- A satellite antenna stands on a mast ahead of a robot's hull. The mast's arm, a 45 mm square tube, runs back below the hull floor; this part joins arm and floor.
- Datum: the front edge of a reinforcing pad inside the hull; x rearward, y from the centre line.
- The pad is 6 mm steel, x = 0 to 230, y = ±75, on a 2 mm floor.
- The arm comes from the front along y = 0 and ends at x = 140. Its top face is 6 mm below the floor.
- A cable hole, 20 mm wide, is at x = 175; leave it free.
- The mast must come off with hand tools; the inside of the hull can be reached through a hatch.
- Load: somebody steadies himself on the mast, 200 N in any direction, 530 mm above the floor.
- 40 a year, outdoors in sand.

The gap between arm and floor is 6 mm, so the part is a flat 6 mm plate in S235. It is laser cut, welded to the top of the arm and bolted up through floor and pad.

At 110 × 120 mm it lies inside the pad and ends short of the cable hole. Four 9 mm holes for M8 stand 70 mm apart lengthwise and 86 across. The bolts are then 43 mm off centre, and their heads clear the 45 mm arm by about 13 mm, enough for a socket.

The 200 N at 530 mm make 106 N m. Pulled sideways, two bolts share 106 / 0.086 = 1.2 kN. The plate bends over the 20 mm from arm to bolts: 25 N m on 660 mm³ is 38 MPa. Pulled forward or back, two bolts share more, 106 / 0.070 = 1.5 kN, one on each side of the arm. Each bends its half of the plate's length: 15 N m on 330 mm³ is 46 MPa, far below the 235 MPa at which S235 yields. The corners have a 5 mm radius.

The model, in CadQuery:

```python
"""Mast foot. The origin is the middle of its underside, which lies on the arm: x = 65, y = 0 from the pad's front edge. z is up."""

import cadquery as cq

PLATE = 6
CLEAR = {3: 3.4, 4: 4.5, 5: 5.5, 6: 6.6, 8: 9, 10: 11, 12: 13, 16: 17}
MAST_FOOT = (110, 120)
MAST_BOLTS = (70, 86)

size = MAST_FOOT
t = PLATE
d = CLEAR[8]
corner = 5

result = (
    cq.Workplane("XY")
    .box(*size, t, centered=(True, True, False))
    .edges("|Z")
    .fillet(corner)
    .pushPoints([(a * MAST_BOLTS[0] / 2, b * MAST_BOLTS[1] / 2) for a in (-1, 1) for b in (-1, 1)])
    .circle(d / 2)
    .cutThruAll()
) if False else (
    cq.Workplane("XY")
    .rect(*size)
    .extrude(t)
    .edges("|Z")
    .fillet(corner)
    .cut(cq.Workplane("XY").rarray(*MAST_BOLTS, 2, 2).circle(d / 2).extrude(t))
)
```
